- In a hand controller, a pinion on a small servo moves two finger racks. One rack has nothing behind it and would climb out of mesh; this part must back it.
- Datum: pinion axis, servo's front face z = 0; mm.
- Rack: flat back at y -17.5, from z 10 to 16.5, sliding along x by 27.
- Servo face: M2 threads at (±9, -28); the case ends at y -32.5.
- Beyond the case the handle's front, flush with the servo, has an open slot 8 wide, down to y -43. It must be covered.
- The finger's arm passes over at z 20.
- Push from the teeth: servo stall 0.9 N m at 12 radius, 20° pressure angle. A finger that is held alone, or meets its end stop first, takes all of it on its rack.
- Volume: 200 a year.

Stall puts up to 0.9 / 0.012 = 75 N along one rack, and 75 x tan 20° = 27 N pushes it off the pinion. That is little, so a printed PA12 angle will do, and nylon lets the rack slide.

The foot is a 3 mm plate, 24 mm wide, on the servo's two free threads. It runs on to y -44, which closes the slot as well.

The wall stands 0.3 mm behind the rack. It is 4 mm thick and reaches z 16, clear of the finger's arm. The push acts about 10 mm above the foot: 270 N mm / 64 mm³ = 4.2 MPa. A 4 mm rib behind the middle keeps the wall from leaning away. It stands between the two screws, so a key still reaches them.

CAD program (build123d, mm):

```python
"""Rack guide. On the finger servo's face: it backs one finger's rack, and covers the slot beyond the case.

Here the pinion's axis is at y -14, and the servo's front face at z 97.
"""

import math
from collections import namedtuple
from build123d import *

X, Y, Z = Vector(1, 0, 0), Vector(0, 1, 0), Vector(0, 0, 1)
SIDES = (1, -1)
CLEAR = {2: 2.4, 3: 3.4, 4: 4.5, 6: 6.6}
GAP = 0.3  # round printed pieces
SHEET = 3
SIDE_SOCKET = -23.5
Servo = namedtuple("Servo", "length nose thick high horn_d horn_h circle count screw across rows side_rows socket_y sockets seam", defaults=[0])
LEADER_SERVO = Servo(45, 12.5, 25, 30, 20, 3, 14, 4, 2, 9, (9, -9, -28), (-2, -16), SIDE_SOCKET, ("tail", "side"))
HANDLE_FRONT = 97
HANDLE_AXIS = -14  # the pinion's
TEE_Z = (102, 113)
SLIDER_RACK_BACK = 17.5
GUIDE_W, GUIDE_T, PLUG_SLOT = 24, 4, (8, -57)  # the slot lets the finger servo in with its lead on: wide, down to


def aimed(at, z, y=None):
    """A place whose z points one way, and whose y another."""
    return Location(Plane(at, x_dir=y.cross(z), z_dir=z) if y else Plane(at, z_dir=z))


def outline(corners):
    """A sketch through corners (u, v) or (u, v, radius)."""
    points, turns = [Vector(*c[:2]) for c in corners], []
    for k, (p, c) in enumerate(zip(points, corners)):
        a, b = (points[k - 1] - p).normalized(), (points[(k + 1) % len(points)] - p).normalized()
        r, half = (c[2] if len(c) > 2 else 0), math.acos(max(-1, min(1, a.dot(b)))) / 2
        turns.append((p + a * r / math.tan(half), p + (a + b).normalized() * (r / math.sin(half) - r), p + b * r / math.tan(half)) if r else (p,))
    with BuildSketch() as sketch:
        with BuildLine():
            for turn, following in zip(turns, turns[1:] + turns[:1]):
                if len(turn) > 1:
                    ThreePointArc(*turn)
                if (following[0] - turn[-1]).length > 1e-6:
                    Line(turn[-1], following[0])
        make_face()
    return sketch.sketch


def oblong(u, v, r=0):
    return outline([(u[0], v[0], r), (u[1], v[0], r), (u[1], v[1], r), (u[0], v[1], r)])


def span(size, middle=0):
    return middle - size / 2, middle + size / 2


def pad(way, sketch, between, rim=0, mode=Mode.ADD):
    """Extrudes a sketch along X (drawn in y, z), Y (x, z) or Z (x, y); rim rounds both ends."""
    plane = Plane.YZ if way is X else Plane.XZ if way is Y else Plane.XY
    with BuildPart(mode=Mode.PRIVATE) as feature:
        extrude(Pos(way * between[0]) * plane.location * sketch, between[1] - between[0], dir=way)
        if rim:
            ends = feature.edges().group_by(Axis((0, 0, 0), way))
            fillet(ends[0] + ends[-1], rim)
    add(feature.part, mode=mode)


def block(x, y, z, r=0, rim=0, mode=Mode.ADD):
    pad(Z, oblong(x, y, r), z, rim, mode)


def drill(points, way, d, depth, counterbore=None, countersink=0, point=False):
    """Holes from points on a face; counterbore is (diameter, depth), point leaves the drill's cone."""
    mouth = [(counterbore[0] / 2, 0), (counterbore[0] / 2, counterbore[1]), (d / 2, counterbore[1])] if counterbore else [(d / 2, 0)]
    mouth = [(countersink / 2, 0), (d / 2, (countersink - d) / 2)] if countersink else mouth
    tool = Solid.revolve((Plane.XZ * outline([(0, 0), *mouth, (d / 2, depth), (0, depth + 0.3 * d * point)])).face(), 360, Axis.Z)
    add([aimed(p, way) * tool for p in points], mode=Mode.SUBTRACT)


def case_holes(servo, *rows):
    return [(side * servo.across, servo.rows[row]) for row in rows for side in SIDES]


wall, top = HANDLE_AXIS - SLIDER_RACK_BACK - GAP, TEE_Z[1]
with BuildPart() as guide:
    block(span(GUIDE_W), (PLUG_SLOT[1] - 1, wall), (HANDLE_FRONT, HANDLE_FRONT + SHEET), 1)
    block(span(GUIDE_W), (wall - GUIDE_T, wall), (HANDLE_FRONT, top), 1)
    pad(X, outline([(wall - GUIDE_T, top), (wall - GUIDE_T, HANDLE_FRONT), (wall - 4 * GUIDE_T, HANDLE_FRONT)]), span(GUIDE_T))
    drill([(x, HANDLE_AXIS + y, HANDLE_FRONT) for x, y in case_holes(LEADER_SERVO, 2)], Z, CLEAR[2], SHEET)

result = guide.part
```
